- A pair of these carries the light hook at the tip of a crane's boom.
- Datum: rear face of the boom's end plate, at the boom's mid-height and centreline; x forward, z up.
- End plate: 12 thick, from z = -135 to 125, 198 wide.
- Hook pin: 59.8 across, at x = 155, z = -208. The hook's cross head between the pair is 88 wide and 96 round; the inner faces stand 45 either side of the centre.
- Load: 3,200 kg on the hook, always straight down while the boom tilts from -5 to 48 degrees.
- The tip leads into presses and may touch things.
- Yearly need: 40.

The pin hangs low and well ahead, so this is a bracket in bending. At 48 degrees the load's line passes about 247 mm from the middle of the weld. Half the load is 15.7 kN, so each plate has 3.9 kN m at its root.

I make the root 232 high, from -120 to 112, which leaves at least 13 mm of end plate for the weld's ends. In 20 mm S355 that gives 22 MPa. The plate could be thinner for this load, but it is the boom's tip and will be knocked.

The outline follows from that root: a round of 65 about the pin and another of 40 at the upper front, so that nothing sharp leads into a press. It is one flat cut. The 60 bore is reamed once both plates are welded on, which keeps the pin square.

The model, in build123d:

```python
"""Head plate, drawn flat from z = 0 to its thickness: x is the brief's x, and y is the brief's z."""

import math
from functools import cache
from build123d import *

hook_pin = 60
strap_t = 12
lugs = [(-26, -264, 95), (-43, -219, 80), (-26, -247, 82), (155, -208, 65)]  # a pin's x and y, and the radius round it; the last is this plate's, the others belong to the boom's other sections
head_t = 20


def turn2(point, degrees):
    c, s = math.cos(math.radians(degrees)), math.sin(math.radians(degrees))
    return point[0] * c - point[1] * s, point[0] * s + point[1] * c


def plus(a, b, times=1):
    return tuple(p + times * q for p, q in zip(a, b))


def bearing(a, b):
    return math.degrees(math.atan2(b[1] - a[1], b[0] - a[0]))


HIGH = (Align.CENTER, Align.CENTER, Align.MAX)


def belt(*discs):
    """The face inside a belt that runs anticlockwise round discs (x, y, radius) and sharp corners (x, y)."""
    discs, runs, edges = [(*d, 0)[:3] for d in discs], [], []
    for a, b in zip(discs, discs[1:] + discs[:1]):
        way = bearing(a, b) + math.degrees(math.asin((a[2] - b[2]) / math.dist(a[:2], b[:2])))
        runs.append([plus(d[:2], turn2((0, -d[2]), way)) for d in (a, b)] + [way])
    for disc, before, after in zip(discs, runs[-1:] + runs, runs):
        if disc[2]:
            edges.append(Edge.make_tangent_arc(before[1], turn2((1, 0), before[2]), after[0]))
        edges.append(Edge.make_line(after[0], after[1]))
    return Face(Wire(edges))


def holes(diameter, places, depth=None):
    with Locations(*places):
        Hole(diameter / 2) if depth is None else Cylinder(diameter / 2, depth, align=HIGH, mode=Mode.SUBTRACT)


@cache
def make_head_plate():
    with BuildPart() as plate:
        extrude(belt(lugs[3], (140, 35, 40), (46, 112), (strap_t, 112), (strap_t, -120), (72, -120)), head_t)
        holes(hook_pin, [lugs[3][:2]])
    return plate.part


result = make_head_plate()
```
